Basket for an indoor blimp's electronics; 5 a year, as light as possible. It carries 0.4 kg, and the craft lands on it.

Datum: centre of the underside, x ahead, y to port, in mm.

- Two hanger legs, at front and rear, lean outward 17°. Their inner faces are 86.3 from centre at height 78. Each has two M2 holes, 6 and 17 down the slope.
- Tray, 138 across, its front and rear cut off straight to leave 106 along x: four M2.5 on 90 × 64, underside at 36. On it a battery, 105 long, must not slide lengthwise.
- Flight board: M2.5 on a 30.5 square, at y = -23, above the floor.
- Payload, below: M2.5 on a 20 square, at y = 12.
- Four motor sockets, 11.9 high, 5 wide, 10 long: two at each end, mouths at x = ±76, y = ±3.5, height 39.
- Stop switch to port: cut-out 19.4 × 13 in a 2 mm panel.
- Height sensor looks down at (-46, -10).

So many seats at different heights and slopes, five times a year, point to one sintered PA12 piece. Powder needs no supports, so the wall can be openwork: 41 oval openings save weight, and loose powder leaves through them.

The basket is a cone, 62 mm in radius at the floor and 86 mm at the rim, 78 mm high. The flare follows the hanger legs and lets the tray drop in from above. Wall and floor are 1.6 and 1.5 mm; only the loaded places are thicker. Pads 3.4 mm thick take the hangers' screws, with sunk nuts.

The tray stands on four 8 mm posts, with brass inserts for repeated opening. The payload's inserts are set from above, over a shoulder, so its weight can't pull them out through the floor.

At each end a block holds two motor sockets, and two ribs beside it stop the battery, with 1 mm of play at each end. The switch's pad takes the place of one opening. A 7 mm hole serves the height sensor.

CAD program (FreeCAD, mm):

```python
"""Gondola."""

import math

import FreeCAD as App
import Part
from FreeCAD import Vector

GLUE_PLAY = 0.3
LEAD_IN = 0.4
EAR = 7.6
M2_HOLE = 2.4
M2_NUT_AF = 4.1
NUT_SINK = 1.6
BASE_R = 62
RIM_R = 86
RIM_Z = 78
WALL, FLOOR = 1.6, 1.5
FLARE = math.atan((RIM_R - BASE_R) / RIM_Z)
OPENINGS = [(180, 17, 14, 13), (200, 23, 24, 15), (203, 46, 28, 14), (204, 64, 28, 12), (227, 30, 23, 24), (229, 59, 20, 19),
            (249, 27, 14, 22), (248, 58, 11, 21), (267, 19, 12, 14), (263, 42, 16, 15), (263, 64, 15, 13), (281, 22, 11, 19),
            (279, 43, 13, 14), (282, 62, 14, 16), (297, 29, 13, 23), (299, 59, 13, 19), (317, 20, 17, 15), (316, 42, 18, 15),
            (317, 63, 20, 14), (338, 28, 17, 22), (337, 58, 18, 22)]
SOCKET_X, SOCKET_Y, SOCKET_Z, SOCKET_BLOCK_H = 76, 3.5, 39, 16  # mouths of the two motor sockets at each end, where the leads leave
STOP_AT, STOP_PAD, STOP_PAD_OUT = (64, 18), (25, 19, 2), 0.3  # the stop switch takes the place of one opening on the port side
PAYLOAD_Y, PAYLOAD_HOLES = 12, (20, 20)  # four M2.5 threads for a payload under the floor, in the 20 x 20 pattern of small cameras and boards
RIM_LUGS, RIM_LUG = (220, 271), (10, 3)
PAD_W, PAD_L, PAD_OUT, PAD_T, PAD_SCREWS = 14, 23, 0.3, 3.4, (6, 17)  # measured down the wall from the rim
TRAY_Z = 36
POSTS, POST_D, BOSS_Z, M25_HOLE = (90, 64), 8, 7.5, 2.7
INSERT_D, INSERT_L, INSERT_DEEP = 3.5, 4, 5  # the hole for an M2.5 heat-set insert; its knurl, 4 across, melts into the wall and is not drawn
CHEEK_X, CHEEK_Y, CHEEK_TOP = 53.5, 9.5, 52  # two ribs at each end of the basket stop the battery
FLIGHT_Y = -23
FLIGHT_HOLES = (30.5, 30.5)
MR30 = (11.9, 5)
MR30_SOCKET_L = 10
RANGE_AT = (-46, -10)
RANGE_WINDOW = 7
STOP_CUT = (19.2, 13)
STOP_DEPTH = 12.5
X_AXIS, Z_AXIS = Vector(1, 0, 0), Vector(0, 0, 1)


def pos(x, y, z):
    return App.Placement(Vector(x, y, z), App.Rotation())


def rot(axis, angle):
    return App.Placement(Vector(0, 0, 0), App.Rotation(axis, angle))


def placed(shape, placement):
    return shape.transformed(placement.toMatrix())


def prism(points, direction):
    return Part.Face(Part.makePolygon(points + points[:1])).extrude(direction)


def centred_box(length, width, height):
    return Part.makeBox(length, width, height, Vector(-length / 2, -width / 2, -height / 2))


def insert_hole(depth):
    """Room under z = 0 for a heat-set insert, and beyond it for the screw's end."""
    room = Part.makeCylinder(INSERT_D / 2, INSERT_DEEP, Vector(0, 0, -INSERT_DEEP))
    return room.fuse(Part.makeCylinder(M25_HOLE / 2, depth, Vector(0, 0, -depth))).removeSplitter()


def nut_seat(hole=M2_HOLE, reach=EAR):
    """Room for an M2 nut that stands on z = 0, and for its screw."""
    r = M2_NUT_AF / 2 / math.cos(math.radians(30))
    nut = prism([Vector(r * math.cos(math.radians(a)), r * math.sin(math.radians(a)), 0) for a in range(0, 360, 60)], Vector(0, 0, 3))
    return nut.fuse(Part.makeCylinder(hole / 2, reach, Vector(0, 0, -reach)))


def on_wall(bearing, z):
    """A placement on the basket's outside: x runs round it, y up the wall and z outward."""
    c, s = math.cos(FLARE), math.sin(FLARE)
    rotation = App.Rotation(Vector(0, 1, 0), Vector(s, 0, c), Vector(c, 0, -s), "ZXY")
    return rot(Z_AXIS, bearing) * App.Placement(Vector(BASE_R + z * math.tan(FLARE), 0, z), rotation)


def ellipse(width, depth):
    if width >= depth:
        curve = Part.Ellipse(Vector(width / 2, 0, 0), Vector(0, depth / 2, 0), Vector(0, 0, 0))
    else:
        curve = Part.Ellipse(Vector(0, depth / 2, 0), Vector(-width / 2, 0, 0), Vector(0, 0, 0))
    return Part.Face(Part.Wire(curve.toShape()))


PAD = on_wall(0, RIM_Z) * pos(0, 0, PAD_OUT)
PAD_HOLES = [PAD * pos(0, -down, 0) for down in PAD_SCREWS]
STOP = on_wall(*STOP_AT) * pos(0, 0, STOP_PAD_OUT) * rot(Z_AXIS, 90)
MOTOR_SOCKETS = [App.Placement(Vector(end * SOCKET_X, side * SOCKET_Y, SOCKET_Z),
                               App.Rotation(Vector(0, 0, 1), Vector(0, -end, 0), Vector(end, 0, 0), "ZXY"))
                 for end, side in ((-1, 1), (1, 1), (-1, -1), (1, -1))]


def corners(pitch, y=0, z=0):
    return [Vector(sx * pitch[0] / 2, y + sy * pitch[1] / 2, z) for sx in (-1, 1) for sy in (-1, 1)]


def mr30_section(grow):
    """Outline of an MR30 housing; the round side keys it."""
    a, b, r = MR30[0] / 2 + grow, MR30[1] / 2 + grow, 2.2 + grow
    k = r * math.sqrt(0.5)
    p1, p2, p3 = Vector(r - a, -b, 0), Vector(a, -b, 0), Vector(a, b, 0)
    p4, p5, p6 = Vector(r - a, b, 0), Vector(-a, b - r, 0), Vector(-a, r - b, 0)
    return Part.Wire([
        Part.LineSegment(p1, p2).toShape(),
        Part.LineSegment(p2, p3).toShape(),
        Part.LineSegment(p3, p4).toShape(),
        Part.Arc(p4, Vector(r - a - k, b - r + k, 0), p5).toShape(),
        Part.LineSegment(p5, p6).toShape(),
        Part.Arc(p6, Vector(r - a - k, r - b - k, 0), p1).toShape(),
    ])


inset = WALL / math.cos(FLARE)
seat = nut_seat()
backs = [place * pos(0, 0, -MR30_SOCKET_L) for place in MOTOR_SOCKETS]
section = mr30_section(GLUE_PLAY / 2)
pocket = Part.Face(section).extrude(Vector(0, 0, MR30_SOCKET_L))
mouth = Part.makeLoft([mr30_section(GLUE_PLAY / 2 + LEAD_IN), section.translated(Vector(0, 0, LEAD_IN))], True, True)
bosses = [(corners(POSTS), TRAY_Z, insert_hole(2 * INSERT_L)), (corners(FLIGHT_HOLES, FLIGHT_Y), BOSS_Z, insert_hole(BOSS_Z - FLOOR)),
          (corners(PAYLOAD_HOLES, PAYLOAD_Y), BOSS_Z, insert_hole(BOSS_Z))]

profile = [Vector(0, 0, 0), Vector(BASE_R - 0.5, 0, 0), Vector(BASE_R + 0.5 * math.sin(FLARE), 0, 0.5 * math.cos(FLARE)),
           Vector(RIM_R, 0, RIM_Z), Vector(RIM_R - inset, 0, RIM_Z),
           Vector(BASE_R + FLOOR * math.tan(FLARE) - inset, 0, FLOOR), Vector(0, 0, FLOOR)]
basket = Part.Face(Part.makePolygon(profile + profile[:1])).revolve(Vector(0, 0, 0), Z_AXIS, 360)

for turn in (0, 180):
    turned = rot(Z_AXIS, turn)

    openings = []
    for bearing, z, width, depth in OPENINGS:
        place = on_wall(bearing + turn, z)
        if (place.Base - STOP.Base).Length > STOP_PAD[1]:
            opening = ellipse(width, depth).extrude(Vector(0, 0, 4 * WALL))
            openings.append(placed(opening, place * pos(0, 0, -3 * WALL)))
    basket = basket.cut(openings)

    lugs = [placed(centred_box(RIM_LUG[0], 2 * RIM_LUG[1], WALL - 0.3), on_wall(bearing + turn, RIM_Z) * pos(0, 0, -WALL / 2 - 0.05))
            for bearing in RIM_LUGS]
    pad = prism([Vector(-PAD_W / 2, y, z) for z, y in ((0, -1), (-PAD_T, -1), (-PAD_T, 1 - PAD_L),
                                                      (-PAD_OUT - WALL / 2, -PAD_L - 2), (0, -PAD_L))], Vector(PAD_W, 0, 0))
    basket = basket.fuse(lugs + [placed(pad, turned * PAD)]).removeSplitter()
    basket = basket.cut([placed(seat, turned * hole * pos(0, 0, NUT_SINK - PAD_T) * rot(X_AXIS, 180)) for hole in PAD_HOLES])

    ribs = []
    for side in (-1, 1):
        outline = [(CHEEK_X, TRAY_Z)] + [(on_wall(0, z).Base.x - inset, z) for z in (TRAY_Z, CHEEK_TOP)]
        outline += [(CHEEK_X + 1, CHEEK_TOP), (CHEEK_X, CHEEK_TOP - 1)]
        rib = prism([Vector(x, side * CHEEK_Y - WALL / 2, z) for x, z in outline], Vector(0, WALL, 0))
        ribs.append(placed(rib, turned))
    block = Part.makeBox(MR30_SOCKET_L, 2 * CHEEK_Y, SOCKET_BLOCK_H,
                         Vector(SOCKET_X - MR30_SOCKET_L, -CHEEK_Y, SOCKET_Z - SOCKET_BLOCK_H / 2))
    block = block.makeFillet(2, [e for e in block.Edges if e.BoundBox.XLength > MR30_SOCKET_L / 2])
    basket = basket.fuse(ribs + [placed(block, turned)]).removeSplitter()

for back in backs:
    basket = basket.cut([placed(pocket, back), placed(mouth, back)])

stop_pad = Part.makeBox(*STOP_PAD, Vector(-STOP_PAD[0] / 2, -STOP_PAD[1] / 2, -STOP_PAD[2]))
basket = basket.fuse(placed(stop_pad, STOP)).removeSplitter()
basket = basket.cut(placed(centred_box(STOP_CUT[0] + 0.2, STOP_CUT[1], STOP_DEPTH), STOP))

for places, top, hole in bosses:
    posts = []
    for place in places:
        posts.append(Part.makeCylinder(POST_D / 2, top, place))
        posts.append(Part.makeCone(POST_D / 2 + 1.2, POST_D / 2, 1.2, place + Vector(0, 0, FLOOR)))
    basket = basket.fuse(posts).removeSplitter()
    basket = basket.cut([hole.translated(place + Vector(0, 0, top)) for place in places])

basket = basket.cut(Part.makeCylinder(RANGE_WINDOW / 2, FLOOR, Vector(*RANGE_AT, 0)))  # the height sensor looks down through it

result = basket.removeSplitter()
Part.show(result)
```
